Design the outer shell of a centrifuge's lid, 3,000 a year, for a housing 258 mm wide and 286 deep at the seam. In mm from the line of its two 5×50 pins (y forward, z up), the seam lies at z −15 and rises round the rear corners to −9 along the rear; knuckles 29.6 wide and 13 across stand at x ±89, each with a spring that lifts the lid by a 1.5 mm wire leg, its top at z 4.5 and its end at y 27.5; a liner below is screwed on at (±81, 32.5), (±97, 32.5) and (±100, 250.5), a striker at (10, 256) and (21, 256), all against seats at z −2.4; a 33.5 mm window sits at (0, 120.5), and a 48 mm wide air duct ends at the rear. Pulling the shut front edge with 100 N loads the striker with 108 N at x 0; pushing the open lid with 50 N presses each hinge's stop, 26 mm², with 930 N, and a steel tie in front of the pin (a leaf 2 mm thick, with arms round the pin and a web from y 11 to 23, its top at z 9.7), not the pin's seat, must take the matching pull. It is wiped with 70% ethanol.

A large shell with many inner details suits injection moulding, here in ABS V0 with a 2.5 mm wall and 2° of draft. Its lower edge stays 1.6 mm above the housing.

At each hinge, cheeks and end ribs hold the pin, which drops in from below. The seats are 0.65 mm clear behind the pin, so the steel tie takes the pull before the plastic does. Seven fins, 1.6 mm thick, lead the stop's thrust from the pocket's edge towards the tie. The edge itself sees 930 / 26 = 36 MPa, near the yield of ABS, and has to be tested.

Eight bosses of 7 mm with 2.9 mm pilot holes take the screws. The striker hangs beside its two screws, so the nearer boss may feel up to 108 × 21 / 11 = 206 N; that needs a pull test.

Ten air slots, 2 mm wide, cut the rounded rear edge. There a straight-pull mould can form them without slides.

The model, in CadQuery:

```python
"""Lid. The origin lies 120.5 mm in front of the pins' line and 204 mm below it."""

from math import radians, tan
import cadquery as cq

WIDTH = 270
REAR = -135
CORNER = 26
DRAFT = 2
BOTTOM = 22
DECK = 189
RIM = 195
SEAM_BEND = [(108, RIM), (118, RIM), (119, DECK + 0.5), (124.5, DECK)]  # the seam drops round the rear corners
PLAY = 0.3
RIB = 1.5
BOSS_D = 7
PILOT = 2.9
CORNER_SCREW = (100, 130)
LID_FRONT, LID_TOP, LID_EDGE, LID_WALL, LID_GAP = 157, 216.5, 18, 2.5, 1.6
VENTS, VENT_W, VENT_PITCH, VENT_Y, VENT_Z = 10, 2, 4.1, -122, 202.3
PORT_D = 33.5
HINGE_X = 89
HINGE_Y = -120.5
HINGE_Z = 204
KNUCKLE_R = 6.5
POCKET_W = 30.4
PIN_D = 5
PIN_L = 50
LEAF_Y = 11
LEAF_WEB = 12
LEAF_TOP = 9.7
WIRE = 1.5
COIL_R = 3.75
LINER_Z = 191.6
LINER_T = 2
CUP = 8
LINER_SCREWS = [(s * x, y) for x, y in ((HINGE_X - 8, -88), (HINGE_X + 8, -88), CORNER_SCREW) for s in (-1, 1)]
SHEET = 2
LOCK_Y = 133
STRIKER_Y = LOCK_Y + 2.5
STRIKER_SCREWS = [(x, STRIKER_Y) for x in (10, 21)]
HINGES = [(s * HINGE_X, HINGE_Y, HINGE_Z) for s in (-1, 1)]


def copies(body, points):
    """The body, repeated at every point."""
    spots = cq.Workplane("XY").pushPoints(points)
    return spots.eachpoint(lambda loc: body.val().moved(loc)).combine()


def pad(x0, x1, y0, y1, z0, z1, taper=0.0):
    """A block that rises or hangs from z0 to z1 and narrows by its taper."""
    width, depth = abs(x1 - x0), abs(y1 - y0)
    lean = abs(z1 - z0) * tan(radians(taper))
    return (
        cq.Workplane("XY", origin=((x0 + x1) / 2, (y0 + y1) / 2, z0))
        .rect(width, depth)
        .workplane(offset=z1 - z0)
        .rect(width - 2 * lean, depth - 2 * lean)
        .loft(ruled=True)
    )


def boss(d, z0, z1, taper=0.5):
    """A round post or core pin, d across at z0."""
    tip = d / 2 - abs(z1 - z0) * tan(radians(taper))
    return (
        cq.Workplane("XZ")
        .polyline([(0, z0), (d / 2, z0), (tip, z1), (0, z1)])
        .close()
        .revolve(360, (0, 0, 0), (0, 1, 0))
    )


def lean_in(z):
    return (z - BOTTOM) * tan(radians(DRAFT))


def case(z0, z1, inset=0.0, front=LID_FRONT + lean_in(DECK), taper=DRAFT):
    """The drafted plan that housing and lid share."""
    s = inset + lean_in(z0)
    plan = cq.Sketch().rect(WIDTH - 2 * s, front - REAR - 2 * s).vertices().fillet(CORNER - s)
    return (
        cq.Workplane("XY", origin=(0, (REAR + front) / 2, z0))
        .placeSketch(plan)
        .extrude(z1 - z0, taper=taper)
    )


def under_seam():
    return (
        cq.Workplane("XZ", origin=(0, HINGE_Y + 10, 0))
        .moveTo(0, RIM)
        .lineTo(*SEAM_BEND[0])
        .bezier(SEAM_BEND[1:], includeCurrent=True)
        .lineTo(SEAM_BEND[-1][0], 0)
        .lineTo(0, 0)
        .close()
        .extrude(30)
        .mirror("YZ", union=True)
        .union(cq.Workplane("XY").box(2 * WIDTH, 2 * WIDTH, DECK, centered=(True, True, False)))
    )


def dome(inset=0.0):
    """The lid's outside, or the room that lies inset behind it."""
    return case(DECK - inset, LID_TOP - inset, inset).faces(">Z").edges().fillet(LID_EDGE - inset)


def lid_openings():
    """Vent slots and hinge pockets."""
    vent = pad(-VENT_W / 2, VENT_W / 2, REAR, VENT_Y, VENT_Z, LID_TOP, -0.5)
    pocket = pad(-POCKET_W / 2, POCKET_W / 2, -15, 0, -15, 15)
    vents = copies(vent, [((i - (VENTS - 1) / 2) * VENT_PITCH, 0) for i in range(VENTS)])
    return vents.union(copies(pocket, HINGES))


def pin_seat():
    """Clear of the pin's rear side, so that the leaf takes its pull."""
    return (
        cq.Workplane("YZ")
        .center(-PLAY, 0)
        .slot2D(2 * PLAY + PIN_D + 0.1, PIN_D + 0.1)
        .extrude(PIN_L / 2, both=True)
    )


half, low, leg, fin = POCKET_W / 2, -PIN_D, LEAF_Y + LEAF_WEB + 0.2, LEAF_TOP - 2 * SHEET

mount = pad(-half, half, leg, leg + RIB, 15, COIL_R + WIRE / 2, 0.5)  # the spring's leg bears here
for s in (-1, 1):  # cheeks that straddle the pin, and ribs at its ends
    mount = mount.union(pad(s * half, s * (half + LID_WALL), -15, LEAF_Y, 15, low, 0.5))
    mount = mount.union(pad(s * (PIN_L / 2 + 0.1), s * (PIN_L / 2 + 0.3 + RIB), -15, 5, 15, -3, 0.5))
for y0, y1 in ((-1, 3), (LEAF_Y - 2, LEAF_Y)):
    mount = mount.union(pad(-half - 1, half + 1, y0, y1, 15, fin, 0.5))
for i in range(-3, 4):  # fins lead the stop's thrust from the pocket's edge to the leaf
    mount = mount.union(pad(3.8 * i - 0.8, 3.8 * i + 0.8, -1, LEAF_Y - 1, 15, fin, 0.5))
mount = mount.cut(pad(-half - 4, half + 4, -PIN_D / 2 - 0.15 - 2 * PLAY, PIN_D / 2 + 0.15, low, 0, 0.5))
mount = mount.cut(pin_seat())

screws = LINER_SCREWS + STRIKER_SCREWS
shell = dome().cut(dome(LID_WALL)).cut(under_seam().translate((0, 0, LID_GAP)))
knuckle = cq.Workplane("YZ").circle(KNUCKLE_R + 0.5).extrude(POCKET_W / 2, both=True)

lid = (
    copies(mount, HINGES)
    .union(copies(boss(BOSS_D, LID_TOP, LINER_Z + LINER_T + CUP), screws))
    .cut(copies(boss(PILOT, LINER_Z + LINER_T + CUP, LID_TOP - LID_WALL), screws))
    .intersect(dome(LID_WALL / 2))
    .union(shell)
    .cut(lid_openings())
    .cut(boss(PORT_D + PLAY, LID_TOP - LID_WALL, LID_TOP, 0))
    .cut(copies(knuckle, HINGES))
)

result = lid
```
